Steel plates are pushed along a locating fence and lifted out beside it twelve times a minute. One that hangs askew can rub the fence's top edge, so that edge needs a cover that can be replaced.

- Fence top: flat, 12.7 mm deep, x running along it.
- M4 threads, 8 mm deep, lie on its centre line at x 195 and 228.
- The stretch from x 180 to 240 must be covered.
- Plates pass close to the rear edge and must not catch on any overhang.
- The cover should add no more than 3 mm of height, screw heads aside.
- 60 a year, plus spares.

A cover that is meant to be replaced should be cheap, so this is a flat strip of 1.9 mm DC01, laser cut with its holes and blackened. It needs no bending or machining.

The strip is 12.7 mm deep, the same as the fence, so with its rear edge set flush it has no overhang for a plate to catch. It runs from x 175 to 245, 5 mm past the required stretch at each end. The corners have a 2 mm radius.

Two 4.5 mm holes on the centre line match the fence's threads and leave a little play for lining the edges up. That play is 0.25 mm either way, enough for the strip to stand out at the rear, so hold its rear edge flush with the fence's, or just short of it, while tightening the screws. Button-head M4 screws hold it from above, so it can be changed without disturbing the fence's setting.

The model, in CadQuery:

```python
"""Fence lip."""

import cadquery as cq

G14 = 1.9
P13 = 12.7
CLEAR = {3: 3.4, 4: 4.5, 5: 5.5, 6: 6.6, 8: 9, 10: 11}

LIP_SCREWS = (195, 228)

x0, x1 = LIP_SCREWS[0] - 20, LIP_SCREWS[1] + 17

result = (
    cq.Workplane("XY")
    .box(x1 - x0, P13, G14, centered=False)
    .translate((x0, 0, 0))
    .edges("|Z")
    .fillet(2)
    .cut(
        cq.Workplane("XY")
        .pushPoints([(x, P13 / 2) for x in LIP_SCREWS])
        .circle(CLEAR[4] / 2)
        .extrude(G14)
    )
)
```
